- Holds the swivel bearings of a caster at the foot of a robot's rear leg. 40 a year, two per robot.
- Datum: the top of the caster's fork, z up along the swivel axis.
- Leg above: 6061-T6 tube, 44.45 mm outside, 34.93 inside, ending at z = 185. The two become one piece.
- Lower bearing: 20 × 37 × 9 mm at z = 14 to 23. It fixes the caster's height.
- Upper bearing: 17 × 30 × 7 mm at z = 150 to 157. It must float lengthwise.
- The pin enters from below with both bearings already on it.
- A turning washer, 45 mm across, reaches up to z = 6.
- Worst radial loads: 2.4 kN on the lower bearing, 1.7 kN on the upper.
- When the robot is lifted, the caster must stay in.
- Mud and water from the wheel.

Two round seats in line make this a lathe job. It is turned from thick-walled 6061-T6 tube, which welds to the leg, and shares the leg's 44.45 mm outside.

The bores follow the way the pin goes in. The lower seat is 37 mm and ends at a shoulder at z = 23. Above it the bore is 32 mm, so the 30 mm upper bearing passes freely until it enters its own seat at z = 144. That seat has no shoulder, and the bearing floats. Both seats are bored to H7, so that the outer rings slide in them.

A circlip groove, 39 mm across, lies directly under the lower bearing. Between shoulder and circlip the outer ring can't move, so the caster hangs on it when the robot is lifted.

A 34.8 mm spigot, 25 mm long, centres the part in the leg. The weld at z = 185 is 28 mm above the upper bearing, which keeps its heat away from that seat. The lower end stops at z = 7, 1 mm clear of the turning washer.

The model, in build123d:

```python
"""Head tube."""

import math
from collections import namedtuple
from build123d import *

BREAK = 0.5  # lead-in chamfer on turned and bored edges
REAR_LEG = (44.45, 4.76)  # diameter, wall
Turned = namedtuple("Turned", "outside inside grooves", defaults=((), ()))
KING_BEARING = (20, 37, 9)
KING_BEARING_Z = 14
HEAD_BEARING = (17, 30, 7)
KING_SHOULDER = KING_BEARING_Z + KING_BEARING[2]
HEAD_TOP, HEAD_END = 185, 210  # the weld to the leg keeps clear of the upper bearing's seat
HEAD_TUBE = Turned((7, (REAR_LEG[0], HEAD_TOP), (34.8, HEAD_END)), (7, (KING_BEARING[1], KING_SHOULDER), (32, 144), (HEAD_BEARING[1], HEAD_END)), [(39, KING_BEARING_Z - 1.6, KING_BEARING_Z)])


def outline(corners, windows=(), holes=()):
    """A flat shape from corners (x, y) or (x, y, radius), less windows of the same form and round holes (x, y, diameter)."""
    shapes = []
    for ring in (corners, *windows):
        with BuildSketch() as shape:
            Polygon(*[corner[:2] for corner in ring], align=None)
            for x, y, radius in (corner for corner in ring if len(corner) == 3):
                fillet(shape.vertices().sort_by_distance((x, y, 0))[0], radius)
        shapes.append(shape.sketch)
    with BuildSketch() as flat:
        add(shapes[0])
        for window in shapes[1:]:
            add(window, mode=Mode.SUBTRACT)
        for x, y, d in holes:
            with Locations((x, y)):
                Circle(d / 2, mode=Mode.SUBTRACT)
    return flat.sketch


def rectangle(x0, y0, x1, y1, *radius):
    return [(x0, y0, *radius), (x1, y0, *radius), (x1, y1, *radius), (x0, y1, *radius)]


def contour(steps, bore=False):
    """The (radius, z) points of a stepped outside or bore, with its edges broken."""
    z, *steps = steps
    sign, points = -1 if bore else 1, []
    for k, (d, to) in enumerate(steps):
        before, after = (sign * (d - steps[j][0]) if 0 <= j < len(steps) else math.inf for j in (k - 1, k + 1))
        r = d / 2
        points += [(r - sign * BREAK, z), (r, z + BREAK)] if before > 3 * BREAK else [(r, z)]
        points += [(r, to - BREAK), (r - sign * BREAK, to)] if after > 3 * BREAK else [(r, to)]
        z = to
    return points


def bore_contour(shape):
    """A bore's points: the floor of a blind bore stays sharp."""
    points = contour(shape.inside, True)
    if shape.outside and shape.inside[0] > shape.outside[0]:
        return [(points[1][0], points[0][1]), *points[2:]]
    if shape.outside and shape.inside[-1][1] < shape.outside[-1][1]:
        return [*points[:-2], (points[-2][0], points[-1][1])]
    return points


def inner_groove(shape, groove):
    """Whether a groove lies in the bore."""
    d, z0, z1 = groove
    return bool(shape.inside) and z0 > shape.inside[0] and any(0 < d - bore < 7 for bore, _ in shape.inside[1:])


def turn(shape):
    """Adds a turned body along z with its bore and grooves; without an outside, only cuts these."""
    for steps, points, mode in ((shape.outside, lambda: contour(shape.outside), Mode.ADD), (shape.inside, lambda: bore_contour(shape), Mode.SUBTRACT)):
        if steps:
            revolve(Plane.XZ * outline([(0, steps[0]), *points(), (0, steps[-1][1])]), Axis.Z, mode=mode)
    for d, z0, z1 in shape.grooves:
        other = 0 if inner_groove(shape, (d, z0, z1)) else d
        revolve(Plane.XZ * outline(rectangle(d / 2, z0, other, z1)), Axis.Z, mode=Mode.SUBTRACT)


with BuildPart() as head:
    turn(HEAD_TUBE)

result = head.part
```
